- A spring-loaded latch on the right side of a model jaw's hinge. It closes the jaw, or, thrown back by a finger, locks it open.
- Datum: the pivot axis and the product's midline, in mm.
- It swings on a 4.6 mm journal, between the upper cheek's face at 34.3 and the pin's head at 35.9 from the midline.
- It must straddle two cheeks, the inner one's far face at 27.8, and the pin's tip at 25.4.
- The upper cheek's edge rises 11.4 from the pivot.
- A spring, 5.1 mm across with 0.6 mm wire, pulls 6 to 8 N from a point 22 from the midline, 21.7 ahead of the pivot and 39.5 below. It needs a lever of about 6.
- The latch stops leaning 38° forward, and 97° further back.
- Locked, it takes 140 N between cheeks whose middles are 4 apart.
- 6,000 a year.

This is a strip of steel HC420LA, 1.2 mm thick and 7.2 mm wide, stamped and folded in a progressive die, then nickel plated against wipes and gloves.

It forms a hook over both cheeks, 14.8 mm across. The outer leg has a 4.8 mm hole for the journal. The bridge's inner face is 11.8 mm from the pivot, so its flat clears the cheek's edge by 0.4 mm. The outer bend is tighter than the inner one, with an inside radius of 0.6 mm: at 1.2 mm, the cheek's outer corner would lie 0.9 mm out and 0.8 mm up from its centre, also 1.2 mm away, and the latch would rub there. At 0.6 mm the corner lies 0.3 mm out and 0.2 mm up, and is 0.2 mm clear. But the leg can slide 0.3 mm in against the cheek, which uses that up, so the upper cheek's designer is asked for a 0.5 mm chamfer along this corner. The shorter inner leg holds the spring in a 1.8 mm hole, 6.4 mm above the pivot, which gives a lever of 5.8 mm in the bite.

The lock loads the bridge on its edge. 140 N over 4 mm is 560 N·mm, about 54 MPa on the 7.2 mm width; across the flat it would be over 300 MPa. The same moment also twists the outer leg: 560 / (0.3 × 7.2 × 1.2²) is about 180 MPa in shear. DC01 yields at 160 at most and would be too weak, so the steel is HC420LA, which yields at about 240 in shear. That leaves a third in hand, and the lock has to be tested.

A finger tab, 4.4 mm high, is folded outward from the rear edge of the outer leg and curled forward, with rounded corners.

The part in CadQuery (millimetres):

```python
"""Right stirrup. Upright on the pivot axis; side is 1 for the right one, -1 for the left.
With its bridge in the upper cheek's notch, its spring closes the jaw. Thrown back past centre onto a tab of the upper cheek, it takes that pressure off the bite;
with the jaw wide open the bridge then lies between that tab and a catch on the lower, inner cheek, and locks the jaw.
Pushing the finger tab up and back slides the pin, and lifts the bridge out."""

import math
import cadquery as cq

PIN_PLAY = 0.2
JOURNAL_D = 4.6
STRIP = 1.2  # of HC420LA: the lock would twist DC01 past its yield
STIRRUP_W = 7.2
STIRRUP_H = 13
STIRRUP_OUT, STIRRUP_IN = 35.8, 21
OUTER_BEND_R = 0.6  # inside; clears the upper cheek's outer corner
HOOK_Y, HOOK_Z, HOOK_HOLE = -0.5, 6.4, 1.8
FINGER_Z, FINGER_W, FINGER_R, FINGER_SET = 6.2, 4.4, 1.5, 0.3
FINGER_BENDS = [(84, 0.6, 1.3), (20, 3.6, 2.3)]  # out, then curled forward: angle, inside radius, flat after it
HALF_STIRRUP = STIRRUP_W / 2

side = 1

# Bent strip: two legs and the bridge
stirrup = (
    cq.Workplane("XZ", origin=(0, HALF_STIRRUP, 0))
    .moveTo(STIRRUP_OUT, 0)
    .lineTo(STIRRUP_OUT, STIRRUP_H - STRIP - OUTER_BEND_R)
    .tangentArcPoint((-STRIP - OUTER_BEND_R, STRIP + OUTER_BEND_R))
    .lineTo(STIRRUP_IN + 2 * STRIP, STIRRUP_H)
    .tangentArcPoint((-2 * STRIP, -2 * STRIP))
    .lineTo(STIRRUP_IN, HOOK_Z)
    .lineTo(STIRRUP_IN + STRIP, HOOK_Z)
    .lineTo(STIRRUP_IN + STRIP, STIRRUP_H - 2 * STRIP)
    .tangentArcPoint((STRIP, STRIP))
    .lineTo(STIRRUP_OUT - STRIP - OUTER_BEND_R, STIRRUP_H - STRIP)
    .tangentArcPoint((OUTER_BEND_R, -OUTER_BEND_R))
    .lineTo(STIRRUP_OUT - STRIP, 0)
    .close()
    .extrude(STIRRUP_W)
)

# Round leg ends with their holes
for x, y, z, hole in (
    (STIRRUP_OUT - STRIP, 0, 0, JOURNAL_D + PIN_PLAY),
    (STIRRUP_IN, HOOK_Y, HOOK_Z, HOOK_HOLE),
):
    leg_end = (
        cq.Workplane("YZ", origin=(x, 0, z))
        .moveTo(-HALF_STIRRUP, 0)
        .threePointArc((0, -HALF_STIRRUP), (HALF_STIRRUP, 0))
        .close()
        .extrude(STRIP)
    )
    bore = cq.Workplane("YZ", origin=(x, y, z)).circle(hole / 2).extrude(STRIP)
    stirrup = stirrup.union(leg_end).cut(bore)

# Finger tab: middle line as (x, y, heading), then the strip's two sides
px, py, heading = STIRRUP_OUT - STRIP / 2, HALF_STIRRUP + FINGER_SET, 90
run = [(px, HALF_STIRRUP, heading), (px, py, heading)]
for angle, radius, flat in FINGER_BENDS:
    r = radius + STRIP / 2
    a = math.radians(heading)
    cx, cy = px + r * math.sin(a), py - r * math.cos(a)
    for h in (heading - angle / 2, heading - angle):
        a = math.radians(h)
        px, py = cx - r * math.sin(a), cy + r * math.cos(a)
        run.append((px, py, h))
    heading -= angle
    px, py = px + flat * math.cos(a), py + flat * math.sin(a)
    run.append((px, py, heading))

left, right = [
    [
        (x - d * math.sin(math.radians(h)), y + d * math.cos(math.radians(h)))
        for x, y, h in run
    ]
    for d in (STRIP / 2, -STRIP / 2)
]

finger = (
    cq.Workplane("XY", origin=(0, 0, FINGER_Z - FINGER_W / 2))
    .moveTo(*left[0])
    .lineTo(*left[1])
    .threePointArc(left[2], left[3])
    .lineTo(*left[4])
    .threePointArc(left[5], left[6])
    .lineTo(*left[7])
    .lineTo(*right[7])
    .lineTo(*right[6])
    .threePointArc(right[5], right[4])
    .lineTo(*right[3])
    .threePointArc(right[2], right[1])
    .lineTo(*right[0])
    .close()
    .extrude(FINGER_W)
    .edges()
    .filter(lambda e: math.hypot(e.Center().x - px, e.Center().y - py) < 0.1)
    .fillet(FINGER_R)
)
stirrup = stirrup.union(finger)

result = stirrup if side > 0 else stirrup.mirror("YZ")
```
